A stay holds the right leaf of a substation's double door open at 120°. Its arm turns on a bracket fixed to the door frame.

Datum: the arm's 8 mm rivet, upright, 84 mm behind the wall's outer face. The arm's seat is 232 mm above the ground.

- The sill's lip has its rear face 42 mm behind the outer face and its top 190 mm above the ground; the sill's ledge is at 155 mm.
- The jamb's side face is 79 mm from the rivet and reaches 70 mm behind the outer face.
- When the door is shut, the leaf's slotted track begins at least 26 mm from the rivet on the other side, at the same height.
- A gate frame beside the jamb is notched for the bracket, 224 to 240 mm above the ground and to 104 mm behind the outer face.
- A gust of 100 N on the leaf pulls the arm with 100 x 315 / 49 = 640 N, 30° from square to the doorway.
- Outdoor air. 600 a year.

The rivet stands in free space, behind the sill's lip and beside the jamb, so the bracket borrows support from both. It is an angle of 3 mm S235, 99 mm long, laser cut, folded once and welded in place.

The upright leg stands behind the lip, which it laps by 30 mm, so an outward pull presses it against the lip's top edge. The shelf at the top carries the rivet in an 8.3 mm hole and ends 16 mm behind it, inside the gate frame's notch. One end of the angle butts on the jamb and is welded there. The other stops 20 mm past the rivet, clear of the leaf's track.

The outward part of the pull is 640 x cos 30° = 554 N, 44 mm above the lip. It levers the leg's foot away from the lip with 554 x 44 / 30 = 810 N, so the foot is welded to the lip. If the jamb gave no help, the leg would see 554 x 44 / (99 x 3² / 6) = 164 MPa, still below the yield of 235 MPa.

It is tumbled before welding and powder coated with the frame.

The part in CadQuery (millimetres):

```python
"""Right stay bracket. x = 0 at the rivet, toward the jamb; y = 0 on the wall's outer face, inward; z = 0 at the arm's seat, up."""

import cadquery as cq

WALL = 40
FRAME_T = 2
GAP = 4
OPENING_Z = (155, 2102)
POST = 70
STAY_Z = 232
STAY_T = 3
STAY_POST = (110, 84)

hand = -1
jamb = POST / 2

span = hand * (jamb - GAP - STAY_POST[0]), hand * 20
back = WALL + FRAME_T
front = STAY_POST[1] + 16
bottom = OPENING_Z[0] + 5 - STAY_Z
bend = 2 * STAY_T  # Inside radius: one thickness.

result = (
    cq.Workplane("YZ")
    .workplane(offset=min(span))
    .moveTo(back, bottom)
    .lineTo(back, -bend)
    .tangentArcPoint((back + bend, 0), relative=False)
    .lineTo(front, 0)
    .lineTo(front, -STAY_T)
    .lineTo(back + bend, -STAY_T)
    .tangentArcPoint((back + STAY_T, -bend), relative=False)
    .lineTo(back + STAY_T, bottom)
    .close()
    .extrude(abs(span[1] - span[0]))
    .copyWorkplane(cq.Workplane("XY"))
    .pushPoints([(0, STAY_POST[1])])
    .hole(8.3)
)
```
